A welded shore station for a dredger needs an upright in the middle of its rear wall, standing on a 50 mm wide sill and reaching the underside of the top member 1,300 mm higher, flush with both at the rear. Measured from its foot, 50 mm square rails butt against both sides with their centres at 745 and 945, and two 1.9 mm cover sheets meet on its rear face with a 2 mm gap at the middle, each held by M5 screws 12 mm from the middle at 515 and 1,055. When the station hangs from a crane the post carries up to 3 kN in tension; it lives outdoors, the sheets come off for service, and 40 are needed a year.

The post closes a welded frame, so I use the section that matches its neighbours: S235 square tube, 50 x 50 x 3, sawn square to 1,300 and welded all round, with the seams on the rear face ground flush so that the sheets can lie on it. Strength doesn't decide the wall, since 3 kN on the 520 mm2 left beside two screw holes is only 6 MPa. The sheet screws do. Nobody can reach a nut inside a closed tube, and 3 mm gives an M5 thread nearly four turns, so the four holes are drilled in a jig and tapped straight into the rear face, 12 either side of the middle. The tube's 4 mm corners leave the face flat out to 21 mm, so both sheets lie flat under their screws. Both ends are welded shut, and the air that the last seam heats leaves by the four open screw holes; a 4 mm hole on the inner face, 710 up, still vents the tube if it is ever welded again with the screws in. The post is painted black with the frame.

The part in build123d (millimetres):

```python
"""Rear post."""

from build123d import *

SKIN = 1.9
WIDTH, DEPTH, HEIGHT = 1400, 1300, 1400
TUBE, TUBE_WALL, TUBE_R = 50, 3, 4
HALF = TUBE / 2
RAIL_TOP = 820
RAIL_Z = RAIL_TOP - HALF
BAY_POST_X, LONG_BEAM_X = -1193, -1068
SHELF_BEAM_Y = 875
UPPER_RAIL_TOP = 1020
SEAM_SCREW = 12
VENT_Z = 1105
MOTOR_Y = 650
MOTOR_FEET = (279, 279)
MOTOR_FOOT_Y = 121
FEET_Y = [MOTOR_Y + MOTOR_FOOT_Y + k * MOTOR_FEET[1] for k in (0, 1)]
BEARERS_Y = [110, 440, *FEET_Y]
X, Y, Z = Vector(1, 0, 0), Vector(0, 1, 0), Vector(0, 0, 1)
SIDES = (1, -1)
CUT = Mode.SUBTRACT


def spread(first, last, count):
    return [first + (last - first) * k / (count - 1) for k in range(count)]


def rim_of(us, vs):
    """The points of a grid that lie on its rim."""
    return [(u, v) for u in us for v in vs if u in (us[0], us[-1]) or v in (vs[0], vs[-1])]


def at(origin, z=Z, x=None):
    """A place: the piece's origin, and where its own z and x point."""
    return Location(Plane(origin, x_dir=x if x is not None else (Y if abs(Vector(z).X) > 0.9 else X), z_dir=z))


def bores(d, places, depth):
    """Holes that go in against each place's z."""
    add([place * Solid.make_cylinder(d / 2, depth + 0.5, Plane((0, 0, -depth))) for place in places], mode=CUT)


RIGHT, LEFT, FRONT, REAR, TOP = -HALF, HALF - WIDTH, HALF, DEPTH - HALF, HEIGHT - HALF
MID_X, MID_Y = -WIDTH / 2, DEPTH / 2
ROWS = spread(HALF, TOP, 6)
SIDE_SCREWS = [rim_of(spread(FRONT + 4, MID_Y - SEAM_SCREW, 4), ROWS), rim_of(spread(MID_Y + SEAM_SCREW, REAR - 4, 4), ROWS)]
REAR_SCREWS = [rim_of(spread(MID_X + SEAM_SCREW, RIGHT - 4, 3), ROWS[::2] + [TOP]), rim_of(spread(LEFT + 4, MID_X - SEAM_SCREW, 3), ROWS[::2] + [TOP])]
LEFT_SCREWS = rim_of(spread(FRONT + 4, MID_Y - SEAM_SCREW, 3), spread(RAIL_Z, TOP, 3))
ROOF_SCREWS = [(x, y) for x in (LEFT, RIGHT) for y in (90, 330, 570)] + [(x, y) for x in spread(-1150, -250, 3) for y in (FRONT, MID_Y - SEAM_SCREW)]
END_SCREWS = [(x, TOP + 9) for x in spread(LEFT + 9, RIGHT - 9, 8)] + [(RIGHT - 9, VENT_Z), *[(x, RAIL_TOP + 16) for x in (RIGHT - 9, LONG_BEAM_X, LEFT + 9)]]
ROOF_PLACES = [Pos(0, 0, HEIGHT), Pos(-WIDTH, DEPTH, HEIGHT) * Rot(0, 0, 180)]
SHEET_SCREWS = ([at((SKIN, y, z), X) for y, z in SIDE_SCREWS[0] + SIDE_SCREWS[1]] + [at((x, DEPTH + SKIN, z), Y) for x, z in REAR_SCREWS[0] + REAR_SCREWS[1]]
                + [at((-WIDTH - SKIN, y, z), -X) for y, z in LEFT_SCREWS] + [at((x, -SKIN, z), -Y) for x, z in END_SCREWS]
                + [place * Pos(x, y, SKIN) for place in ROOF_PLACES for x, y in ROOF_SCREWS])
CLEATS, CLEAT_HOLES = [at((MID_X - s * (WIDTH / 2 - TUBE), MID_Y, HEIGHT - TUBE), -Z, X * s) for s in SIDES], [(22, 0), (44, 0)]
POST, INSIDE_X, INSIDE_Y = HEIGHT - 2 * TUBE, WIDTH - 2 * TUBE, DEPTH - 2 * TUBE
TUBES = {
    "Front sill": (WIDTH, True, [at((-WIDTH, FRONT, HALF), X, -Y)]),
    "Rear sill": (WIDTH, True, [at((-WIDTH, REAR, HALF), X, Y)]),
    "Right sill": (DEPTH, True, [at((RIGHT, 0, HALF), Y, X)]),
    "Left sill": (DEPTH, True, [at((LEFT, 0, HALF), Y, -X)]),
    "Floor bearer": (INSIDE_X, False, [at((TUBE - WIDTH, y, HALF), X) for y in BEARERS_Y]),
    "Front right post": (POST, False, [at((RIGHT, FRONT, TUBE))]),
    "Front left post": (POST, False, [at((LEFT, FRONT, TUBE))]),
    "Rear right post": (POST, False, [at((RIGHT, REAR, TUBE))]),
    "Rear left post": (POST, False, [at((LEFT, REAR, TUBE))]),
    "Right post": (POST, False, [at((RIGHT, MID_Y, TUBE))]),
    "Left post": (POST, False, [at((LEFT, MID_Y, TUBE))]),
    "Rear post": (POST, False, [at((MID_X, REAR, TUBE))]),
    "Bay post": (RAIL_TOP - 2 * TUBE, False, [at((BAY_POST_X, FRONT, TUBE))]),
    "Short beam": (LONG_BEAM_X + HALF + WIDTH - TUBE, False, [at((TUBE - WIDTH, FRONT, RAIL_Z), X)]),
    "Side rail": (MID_Y - HALF - TUBE, False, [at((x, y, RAIL_Z), Y) for x, y in ((RIGHT, TUBE), (RIGHT, MID_Y + HALF), (LEFT, MID_Y + HALF))]),
    "Left rail": (MID_Y - HALF - TUBE, False, [at((LEFT, TUBE, RAIL_Z), Y)]),
    "Rear rail": (WIDTH / 2 - HALF - TUBE, False, [at((x, REAR, z), X) for z in (RAIL_Z, UPPER_RAIL_TOP - HALF) for x in (TUBE - WIDTH, MID_X + HALF)]),
    "Long beam": (INSIDE_Y, False, [at((LONG_BEAM_X, TUBE, RAIL_Z), Y)]),
    "Shelf beam": (-LONG_BEAM_X - HALF - TUBE, False, [at((LONG_BEAM_X + HALF, SHELF_BEAM_Y, RAIL_Z), X)]),
    "Upright": (HEIGHT - TUBE - RAIL_TOP, False, [at((LONG_BEAM_X, FRONT, RAIL_TOP))]),
    "Front head": (WIDTH, True, [at((-WIDTH, FRONT, TOP), X, -Y)]),
    "Rear head": (WIDTH, True, [at((-WIDTH, REAR, TOP), X, Y)]),
    "Right head": (DEPTH, True, [at((RIGHT, 0, TOP), Y, X)]),
    "Left head": (DEPTH, True, [at((LEFT, 0, TOP), Y, -X)]),
    "Roof beam": (INSIDE_X - 2, False, [at((TUBE - WIDTH + 1, MID_Y, TOP), X)]),
}
VENT_HOLE = 4


def tube_holes(name):
    """The M5 holes that the screws of sheets and cleats ask of a tube, in its own frame."""
    long, _, places = TUBES[name]
    seats = [places[0].inverse() * screw * Pos(0, 0, -SKIN) for screw in SHEET_SCREWS] + [places[0].inverse() * cleat * Pos(p) for cleat in CLEATS for p in CLEAT_HOLES]
    return [s for s in seats if abs(max(abs(s.position.X), abs(s.position.Y)) - HALF) < 0.01 and 0 < s.position.Z < long]


def tube_vent(name):
    """A vent for the welder's heat, on a side that faces inward or down."""
    long, _, places = TUBES[name]
    middle = (places[0] * Pos(0, 0, long / 2)).position
    inward = Vector(MID_X, MID_Y, 0) - middle + Vector(1, 1, 0)
    way = max((X, -X, Y, -Y), key=lambda v: (Location((0, 0, 0), places[0].orientation) * Pos(v)).position.dot(inward))
    return at(way * HALF + Z * (long / 2 + 60), way)


def box_tube(wide, high, long):
    with BuildSketch() as section:
        RectangleRounded(wide, high, TUBE_R)
        RectangleRounded(wide - 2 * TUBE_WALL, high - 2 * TUBE_WALL, TUBE_R - TUBE_WALL, mode=CUT)
    extrude(section.sketch, long)


name = "Rear post"

long, mitred, _ = TUBES[name]
with BuildPart() as tube:
    box_tube(TUBE, TUBE, long)
    if mitred:
        split(bisect_by=Plane((0, 0, HALF), z_dir=(1, 0, 1)))
        split(bisect_by=Plane((0, 0, long - HALF), z_dir=(1, 0, -1)))
    if tube_holes(name):
        bores(5, tube_holes(name), TUBE_WALL + 1)
    bores(VENT_HOLE, [tube_vent(name)], TUBE_WALL + 1)

result = tube.part
```
